Three of these reduction gears serve each robot vacuum, two in the wheel drives and one in the brush drive, 300,000 a year. Each turns on a fixed 2 mm pin; measured from the gearbox floor, the pin's boss is 4.5 mm wide and 2 high, a groove 0.6 deep surrounds it out to 9.2 mm, and the cover lies at 9.6. A nylon motor pinion (12 teeth, module 0.5, shift +0.3, height 0.15 to 4.45) drives it at 15 mm centres and 4:1, and it drives nylon wheels of module 0.6, shift −0.3, height 5.3 to 9.45, with 54 teeth at 19.8 mm or 40 at 15.6 mm; the brush drive is worst, with 86 mN m at a stall and 3,000 rpm.

Both centre distances call for 12 teeth on the output side and 48 on the input side, moulded as one cluster. Acetal suits the nylon mates and slides well on a steel pin.

At the small gear's 3.6 mm pitch radius, the stall puts 86 / 3.6 = 24 N on a tooth. Over 4.15 mm of face, with a form factor of about 0.3, that is about 32 MPa: acceptable for a short stall. The small gear has a shift of +0.3 against undercut, the large one −0.3.

A 5 mm recess lets the hub sink over the pin's boss. This brings the large gear down to the motor pinion's level and leaves 0.15 mm of play at each end. The web is dished 2 mm deep to even out the walls, so the teeth shrink evenly.

The gate sits on the 8.6 mm hub, outside the thrust face. Any vestige then turns freely in the floor's groove.

CAD program (CadQuery, mm):

```python
"""First gear. Heights count from the gear case's outer face, 2 mm below the gearbox floor."""

import math
import cadquery as cq

LEAD_IN = 0.3
Z_GEARS = (2.15, 6.8, 11.45)  # the two planes of wheels lie between these
Z_PIN_BOSS = (1.3, 4)  # floor of a gear pin's hole, and top of its boss
Z_HUBS = Z_PIN_BOSS[1] + 0.15
GEAR_GATE = dict(r=3.4, hub=8.6, groove=(4.5, 9.2), depth=0.6)  # a gear on a pin is gated outside its thrust face, and the vestige runs in a groove
FIRST = (0.5, 12, 48)  # module, pinion, wheel
SECOND = (0.6, 12, 54)
SHIFT = 0.3  # profile shift of the pinions


def polar(r, angle):
    return r * math.cos(math.radians(angle)), r * math.sin(math.radians(angle))


def gear(module, count, shift, start, end):
    """A spur gear of 20 degrees, with a tooth on +x and a backlash of 0.14 module in the pair."""
    pressure = math.radians(20)
    pitch = module * count / 2
    base, tip, root = pitch * math.cos(pressure), pitch + module * (1 + shift), pitch - module * (1.25 - shift)

    def involute(r):
        a = math.acos(min(base / r, 1))
        return math.tan(a) - a

    def half(r):
        return math.degrees(module * (math.pi / 2 + 2 * shift * math.tan(pressure) - 0.07) / (2 * pitch) + involute(pitch) - involute(r))

    radii = (base, base + 0.4 * (tip - base), tip)
    step = 360 / count
    outline = cq.Workplane("XY", origin=(0, 0, start)).moveTo(*polar(base, -half(base)))
    for k in range(count):
        at = step * k
        rise = [polar(r, at - half(r)) for r in radii]
        fall = [polar(r, at + half(r)) for r in radii[::-1]]
        if k:
            outline = outline.lineTo(*rise[0])
        outline = (
            outline.threePointArc(rise[1], rise[2])
            .lineTo(*fall[0])
            .threePointArc(fall[1], fall[2])
            .lineTo(*polar(root, at + half(base)))
            .lineTo(*polar(root, at + step - half(base)))
        )
    return outline.close().extrude(end - start)


def make_first_gear():
    low, middle, high = Z_GEARS
    wheel = gear(FIRST[0], FIRST[2], -SHIFT, low, middle - 0.5)
    pinion = gear(SECOND[0], SECOND[1], SHIFT, middle - 0.5, high)

    # Thins the wheel's web between hub and rim
    face = cq.Workplane("XY", origin=(0, 0, low))
    dish = face.circle(FIRST[0] * (FIRST[2] - 9) / 2).circle(GEAR_GATE["hub"] / 2).extrude(Z_HUBS - low)
    recess = face.circle(5 / 2).extrude(Z_HUBS - low)

    # Round hole along z, with a lead-in at its mouth
    r = 2.1 / 2
    bore = (
        cq.Workplane("XZ")
        .polyline([(0, Z_HUBS), (r + LEAD_IN, Z_HUBS), (r, Z_HUBS + LEAD_IN), (r, high), (0, high)])
        .close()
        .revolve(360, (0, 0, 0), (0, 1, 0))
    )
    return wheel.union(pinion).cut(dish).cut(recess).cut(bore)


result = make_first_gear()
```
